We need 3,600 hinge pins a year for the steel doors of a vending kiosk, three to a door. Each pin stands upright in a lug on the frame, 6.35 mm thick with a reamed 6.00 mm bore. The door's lug, also 6.35 mm thick but with a 6.5 mm bore, turns on it with its underside 2 mm above the frame's lug. The heaviest door weighs about 35 kg. Its whole weight, 340 N, may rest on one pin, and its overhang pulls sideways with about 120 N. Fitters must be able to lift a door off, but nobody else should. The hinges get damp, and no one will oil them.

Stainless 304 needs no coat that a turning lug would wear away, and the pin is round throughout, so it is turned from bar, with the press end in a second chucking.

The lower 6.35 mm is 6.03 mm across, a press fit in the frame's lug, with a 0.4 mm lead-in. Above it a collar, 10 mm across and 2 mm high, sets the gap and carries the door. On its ring of about 45 mm², 340 N is 7.5 MPa. The side pull bends the pin at the lower lug's face by 120 N × 5.2 mm; over 21 mm³ that is about 30 MPa.

The 6 mm shank rises 11 mm above the collar and tapers over its last 1.5 mm, so that a heavy door finds it. A groove 0.8 mm wide and 4 mm across at its root starts 0.6 mm above the door's lug. It takes a retaining clip, and without removing that nobody lifts the door.

CAD program (FreeCAD, mm):

```python
"""Hinge pin."""

import FreeCAD as App
import Part
from FreeCAD import Vector

LUG_T = 6.35
LEAD = 0.4
PIN_D = 6
PIN_UP = 13
CLIP, CLIP_GROOVE, CLIP_Z = (4, 9, 0.7), 0.8, 15.3  # DIN 6799 on every pin, so that no door lifts off


def turned(*profile):
    """Revolves a half section of (radius, z) points about Z."""
    points = [Vector(x, 0, z) for x, z in profile]
    face = Part.Face(Part.makePolygon(points + points[:1]))
    return face.revolve(Vector(0, 0, 0), Vector(0, 0, 1), 360)


grooved = True

r = PIN_D / 2
part = turned((0, 0), (r - LEAD, 0), (r + 0.015, LEAD), (r + 0.015, LUG_T), (5, LUG_T), (5, LUG_T + 2), (r, LUG_T + 2), (r, LUG_T + PIN_UP - 1.5),
              (r - 1, LUG_T + PIN_UP), (0, LUG_T + PIN_UP))
if grooved:
    part = part.cut(turned((CLIP[0] / 2, CLIP_Z), (r, CLIP_Z), (r, CLIP_Z + CLIP_GROOVE), (CLIP[0] / 2, CLIP_Z + CLIP_GROOVE)))

result = part
Part.show(result)
```
